Two plug-in power supplies stand side by side at a server's rear. This part guides and retains them.

Datum: floor, side wall's inner face, supplies' rear face. The wall steps in by 1.2 mm between 23 and 28 mm up; its face above the step counts.

- Supplies: 68 wide, 39.5 high, 195 mm long, on the floor, centred 39.2 and 108.8 mm from the wall.
- Each has a sprung barb on the side toward the wall, 1.2 mm proud, 28.7 to 33.2 mm ahead of the rear face, 29 to 36 mm high. A latched supply must resist a 100 N pull.
- The cover lies 40.9 mm above the floor.
- A 7 mm post stands 149.4 mm from the wall, 44 mm ahead of the rear face. A ledge 24 mm up reaches to 145.1 mm from the wall.
- The rear panel's floor flange starts 19 mm ahead of the rear face, up to 148.1 mm from the wall. A tab of the panel stands 144.1 mm from the wall, against the outside of the cage's inner wall.
- Rivet holes of 2.6 mm: in the floor, 149.6 mm from the wall, 25 and 97 mm ahead of the rear face; in the side wall, 33.5 mm up, 11, 60 and 168 mm ahead; in the panel's tab, 10 and 27 mm up, 9 mm ahead.
- 10,000 a year.

Only 1.4 mm lies between supply and cover, and 1.6 mm between the supplies. Sheet of 1.0 mm fits both, so the cage is one stamping in galvanised steel: roof, inner wall, and a flange riveted to the side wall.

Three tabs, 36 to 39 mm wide, are cut from the roof and bent down to part the bays, with 0.3 mm of play on each side. Two 16 mm tabs guide the outer supply. A dimple 0.3 mm deep over each supply leaves it 0.1 mm to rise.

The barbs spring into windows 5 mm long and 8 mm high. Behind the outer one 3.5 mm of tab remains; at 100 N it bends with about (100 x 8 / 12) / (3.5² / 6) = 33 MPa.

A full-length floor flange would hit the post, so the inner wall has just two feet, 12 mm wide, one on each side of it. The rear one ends where the panel's flange begins. Edges need brushing after the die.

The part in CadQuery (millimetres):

```python
"""Supply cage.

x runs to the rear, y toward the side wall, z up. The supplies' rear face is
at x = 793, the side wall's inner face at y = 215.1, the floor's top at z = 1.
"""

import cadquery as cq

WIDTH = 434.6
HEIGHT = 42.9
T = 1.0
BEND = 1.2
KNEE = BEND + T  # how far a bend reaches from its outer faces
SIDE, DECK = WIDTH / 2, HEIGHT - T  # outside of the server's walls; underside of its cover
JOGGLE = 1.2
INNER = SIDE - JOGGLE - T
SEAM_Z = 34.5
RIVET_HOLE = 2.6
PANEL_CAGE = [(784, 11), (784, 28)]
PSU_W = 68
PSU_X = (598, 793)
PSU_PLAY = 0.3
PSUS = [106.3 + k * (PSU_W + 2 * PSU_PLAY + T) for k in (1, 0)]
LATCH_Z = (30, 37)
LATCH_WINDOW = (759.5, 764.5)
PSU_WALL = PSUS[1] - PSU_W / 2 - PSU_PLAY - T
PSU_FEET, PSU_RIVETS = [(x, PSU_WALL - 5.5) for x in (696, 768)], (625, 733, 782)
SUNK_RIVET = {"d": 5, "hole": RIVET_HOLE, "cone": 120}
DIMPLE = {"d": 5, "h": 0.3}
DIMPLES = [(664, 194), (738, 91)]


def block(x, y, z):
    return cq.Workplane(origin=(x[0], y[0], z[0])).box(
        x[1] - x[0], y[1] - y[0], z[1] - z[0], centered=False
    )


def tab(y, bottom, x):
    """A tab bent down from the deck, with the middle of its sheet at y."""
    return (
        cq.Workplane("YZ", origin=(x[0], 0, 0))
        .moveTo(y - 5, DECK)
        .lineTo(y + T / 2 - KNEE, DECK)
        .tangentArcPoint((KNEE, -KNEE))
        .lineTo(y + T / 2, bottom)
        .lineTo(y - T / 2, bottom)
        .lineTo(y - T / 2, DECK - KNEE)
        .tangentArcPoint((-BEND, BEND))
        .lineTo(y - 5, DECK - T)
        .close()
        .extrude(x[1] - x[0])
    )


x, top, wall = (603, PSU_X[1]), DECK - T / 2, PSU_WALL + T / 2
divider, guide = (y + PSU_W / 2 + PSU_PLAY + T / 2 for y in PSUS[::-1])

# foot, wall, deck and side flange in one folded sheet
cage = (
    cq.Workplane("YZ", origin=(x[0], 0, 0))
    .moveTo(wall - 10.5, T)
    .lineTo(PSU_WALL + T - KNEE, T)
    .tangentArcPoint((KNEE, KNEE))
    .lineTo(PSU_WALL + T, DECK - KNEE)
    .tangentArcPoint((BEND, BEND))
    .lineTo(INNER - KNEE, DECK - T)
    .tangentArcPoint((BEND, -BEND))
    .lineTo(INNER - T, 30)
    .lineTo(INNER, 30)
    .lineTo(INNER, DECK - KNEE)
    .tangentArcPoint((-KNEE, KNEE))
    .lineTo(PSU_WALL + KNEE, DECK)
    .tangentArcPoint((-KNEE, -KNEE))
    .lineTo(PSU_WALL, T + KNEE)
    .tangentArcPoint((-BEND, -BEND))
    .lineTo(wall - 10.5, 2 * T)
    .close()
    .extrude(x[1] - x[0])
)

ends = [x[0]] + [p[0] + s * 6 for p in PSU_FEET for s in (-1, 1)] + [x[1]]
for gap in zip(ends[::2], ends[1::2]):  # only two feet stay
    cage = cage.cut(block(gap, (0, wall + T), (0, T + KNEE)))

for a, b in ((614, 655.5), (692.5, 734.5), (755.5, x[1] + 1.5)):  # these tabs part the two bays
    cage = cage.cut(block((a, b), (divider - KNEE - 0.5, 188), (top - T, DECK)))
    cage = cage.union(tab(divider, 3, (a + 1.5, b - 1.5)))

for a, b in ((696, 716), (750, 770)):
    cage = cage.cut(block((a, b), (guide - KNEE - 0.5, SIDE), (0, DECK)))
    cage = cage.union(tab(guide, 20, (a + 2, b - 2)))

cage = cage.cut(block((757, x[1]), (wall + KNEE + 2, 116), (top - T, DECK)))
cage = cage.cut(
    block(LATCH_WINDOW, (divider - T, guide + T), (LATCH_Z[0] - 0.5, LATCH_Z[1] + 0.5))
)
cage = cage.cut(
    cq.Workplane(origin=(631, wall + 5.5, top - T))
    .rect(12, 1.6)
    .extrude(DECK - top + T)
    .edges("|Z")
    .fillet(0.5)
)

# rivet holes in the feet and the side flange
cage = cage.cut(
    cq.Workplane(origin=(0, 0, T)).pushPoints(PSU_FEET).circle(RIVET_HOLE / 2).extrude(T)
)
cage = cage.cut(
    cq.Workplane("XZ", origin=(0, INNER, 0))
    .pushPoints([(u, SEAM_Z) for u in PSU_RIVETS])
    .circle(RIVET_HOLE / 2)
    .extrude(T)
)

# half shears, pressed down from the top of the deck
dimples = (
    cq.Workplane(origin=(0, 0, DECK - DIMPLE["h"]))
    .pushPoints(DIMPLES)
    .circle(DIMPLE["d"] / 2)
    .extrude(DIMPLE["h"])
)
cage = cage.union(dimples.translate((0, 0, -T))).cut(dimples)

# countersunk rivet holes in the wall
result = (
    cage.copyWorkplane(cq.Workplane("ZX", origin=(0, PSU_WALL + T, 0)))
    .pushPoints([(z, u) for u, z in PANEL_CAGE])
    .cskHole(SUNK_RIVET["hole"], SUNK_RIVET["d"], SUNK_RIVET["cone"], depth=T)
)
```
